Closes the gas gallery in a battery's lid and leads the gas outside. Coordinates in mm: x, y from the battery's centre, front at -y; z from its underside.

- Lid: a rebate 87.3×478.3, centred at y 8.5, corner radius 13.7, floor at z 283, flush top at z 285.5. Notches 9 wide cut into both sides at y ±140.5, as far as x ±39.
- The lid's wall is open round a 5 mm duct at z 282, at both front notches, with 0.2 mm to spare all round the duct.
- Six rubber valve caps, crowns at z 279.5, at x ±24, y 0 and ±112, must not blow off.
- Vent tube: 4.8 bore, 7.9 outside, on either side, within x ±46.
- All gas must pass a bought porous disc, 16×3, that stops flames.
- The joint with the lid must stay gas-tight.
- Acid mist; 50,000 a year.

Everything the gas needs on its way out can hang from one plate, so this is a single ABS injection moulding, parted at its underside, with a slide for each nipple.

The plate is 2.5 mm thick and lies flush, with about 0.3 mm round it for epoxy. Epoxy must also fill the 0.2 mm round each duct and bed the plate on the lid's wall at all four notches, or gas and flame could get past the discs. Six rings, 8 mm outside, reach down to 0.5 mm above the valve caps: the caps can breathe but not come off.

At each front notch a 19 mm seat holds a disc. The disc is pressed in 0.1 mm tight, so no gas slips round its rim, and a hot tool turns the seat's edge in below it as a 0.9 mm lip. Above the disc, a 14 mm chamber feeds a 3 mm bore.

The bore ends in a 5 mm nipple, which stretches the 4.8 mm tube by 0.2 mm. It stands 6.5 mm into the notch and ends at x 45.5, inside the limit. Both nipples are open to the same gallery: with a tube on one side only, half the gas or more would leave at the other. So each battery carries one push-on EPDM cap, 4.8 bore and 7.9 outside like the tube, which fits the 9 mm notch. It goes on the nipple at +x once the cover is glued in; an installer who wants the tube there moves the cap to the other nipple before charging. With only one cap, both nipples can't be shut by mistake. Its 1 mm end stands at x 46.5, where a tube would run out too.

The part in FreeCAD (millimetres):

```python
"""Top cover. Lies flush in the deck and closes the gas gallery."""

import FreeCAD as App
import Part
from FreeCAD import Vector
from math import cos, radians, sin, tan

DRAFT = 0.5
SLOPE = tan(radians(DRAFT))
DECK_Z, EDGE_R, LID_DRAFT = 285.5, 1, 1
DECK_W, DECK_FRONT, DECK_REAR, DECK_R = 92, -233, 250, 16
DECK_L, DECK_Y = DECK_REAR - DECK_FRONT, (DECK_REAR + DECK_FRONT) / 2
DECK_RIM = 2.3
NOTCH_Y, NOTCH_W, NOTCH_Z, NOTCH_DEPTH = 140.5, 9, 276.5, 7
NOTCH_X = DECK_W / 2 - NOTCH_DEPTH  # notches and nipples are alike on both sides
VALVE_X = 24
VALVE_PITCH = 112
NECK_Z = 278
NIPPLE_D, NIPPLE_BORE, NIPPLE_Z, NIPPLE_X = 5, 3, 282, 45.5  # for a push-on vent tube of 3/16 x 5/16 inch; a rubber cap closes the unused one
COVER_T = 2.5
COVER_GAP = 0.3
STOP_D = 8
STOP_BORE = 5
COVER_Z = DECK_Z - COVER_T
CAP_TOP = 1.5
CAP_LIFT = 0.5
DISC_X, DISC_D, DISC_T, DISC_Z, DISC_GRIP = 22, 16, 3, 276, 0.1  # pressed in, so that no gas passes round the rim
SEAT_D, CHAMBER_D, CHAMBER_Z, STAKE_T, STAKE_RIM = 19, 14, 283.8, 0.9, 1.7
UP, DOWN = Vector(0, 0, 1), Vector(0, 0, -1)
SIDES = (-1, 1)
VALVES = [(side * VALVE_X, k * VALVE_PITCH) for side in SIDES for k in (-1, 0, 1)]
DISCS = [(side * DISC_X, -NOTCH_Y) for side in SIDES]


def boss(base, direction, diameter, height, draft=LID_DRAFT):
    """A round boss or core pin that stands on its base point and narrows by its draft."""
    top_radius = diameter / 2 - height * tan(radians(draft))
    return Part.makeCone(diameter / 2, top_radius, height, base, direction)


def notch(side, end):
    """A drafted notch in the side of the deck."""
    depth = DECK_Z + 1 - NOTCH_Z
    top = NOTCH_W / 2
    bottom = top - depth * tan(radians(LID_DRAFT))
    lean = radians(LID_DRAFT)
    outward = Vector(side * cos(lean), 0, sin(lean))
    inner_wall = Vector(side * sin(lean), 0, -cos(lean))
    origin = Vector(side * NOTCH_X, end * NOTCH_Y, DECK_Z + 1)
    corners = [
        origin + Vector(0, y, 0) + inner_wall * d
        for y, d in [(-top, 0), (-bottom, depth), (bottom, depth), (top, 0)]
    ]
    profile = Part.Face(Part.makePolygon(corners + corners[:1]))
    return profile.extrude(outward * (2 * NOTCH_DEPTH))


def duct(side):
    """A gas duct under the top cover, from the flame arrestor to the notch"""
    r = NIPPLE_D / 2
    origin = Vector(side * DISC_X, -NOTCH_Y, NIPPLE_Z)
    left, right = origin + Vector(0, -r, 0), origin + Vector(0, r, 0)
    arc = Part.Arc(left, origin + Vector(0, 0, -r), right).toShape()
    walls = Part.makePolygon([right, right + Vector(0, 0, r), left + Vector(0, 0, r), left])
    profile = Part.Face(Part.Wire([arc] + walls.Edges))
    return profile.extrude(Vector(side * (NOTCH_X - DISC_X), 0, 0))


def gas_pin(side):
    """The bore of a gas nipple."""
    length = NIPPLE_X - DISC_X - CHAMBER_D / 2 + 1
    return boss(Vector(side * NIPPLE_X, -NOTCH_Y, NIPPLE_Z), Vector(-side, 0, 0), NIPPLE_BORE, length, DRAFT)


staked = True  # drawn with the rims turned in under the discs; False gives the cover as moulded, with straight rims STAKE_RIM high

inset, stop_z = DECK_RIM + COVER_GAP, NECK_Z + CAP_TOP + CAP_LIFT
seat_z = DISC_Z - (STAKE_T if staked else STAKE_RIM)

half_w, half_l = DECK_W / 2 - inset, DECK_L / 2 - inset
narrowing = COVER_T * tan(radians(LID_DRAFT))
# a wedge narrows along its y, which is turned upward here
cover = Part.makeWedge(
    -half_w, 0, -half_l, -half_l + narrowing, -half_w + narrowing,
    half_w, COVER_T, half_l, half_l - narrowing, half_w - narrowing,
)
cover.Placement = App.Placement(Vector(0, DECK_Y, COVER_Z), App.Rotation(Vector(1, 0, 0), 90))
corner_edges = [edge for edge in cover.Edges if edge.BoundBox.ZLength > COVER_T / 2]
cover = cover.makeFillet(DECK_R - inset, corner_edges)

for side in SIDES:
    for end in SIDES:
        cover = cover.cut(notch(side, end))
# the short edges of the top face are those of the notches
top_face = max(cover.Faces, key=lambda face: face.CenterOfMass.z)
cover = cover.makeFillet(EDGE_R, [edge for edge in top_face.Edges if edge.Length < NOTCH_W])

for side in SIDES:
    nipple = Part.makeCylinder(
        NIPPLE_D / 2,
        NIPPLE_X - DISC_X,
        Vector(min(side * DISC_X, side * NIPPLE_X), -NOTCH_Y, NIPPLE_Z),
        Vector(1, 0, 0),
    )
    cover = cover.fuse(duct(side)).fuse(nipple)

for x, y in VALVES:  # stops that keep the valve caps on
    cover = cover.fuse(boss(Vector(x, y, COVER_Z), DOWN, STOP_D, COVER_Z - stop_z))
    cover = cover.cut(boss(Vector(x, y, stop_z), UP, STOP_BORE, COVER_Z - stop_z))

mouth = DISC_Z if staked else seat_z
mouth_h = DISC_Z + DISC_T - mouth
for x, y in DISCS:  # seats of the flame arrestors; a hot tool turns each rim in over its disc
    cover = cover.fuse(boss(Vector(x, y, COVER_Z), DOWN, SEAT_D, COVER_Z - seat_z))
    cover = cover.cut(boss(Vector(x, y, seat_z), UP, CHAMBER_D, CHAMBER_Z - seat_z))
    cover = cover.cut(boss(Vector(x, y, mouth), UP, DISC_D - DISC_GRIP + 2 * mouth_h * SLOPE, mouth_h, DRAFT))

for side in SIDES:
    cover = cover.cut(gas_pin(side))

result = cover.removeSplitter()
Part.show(result)
```
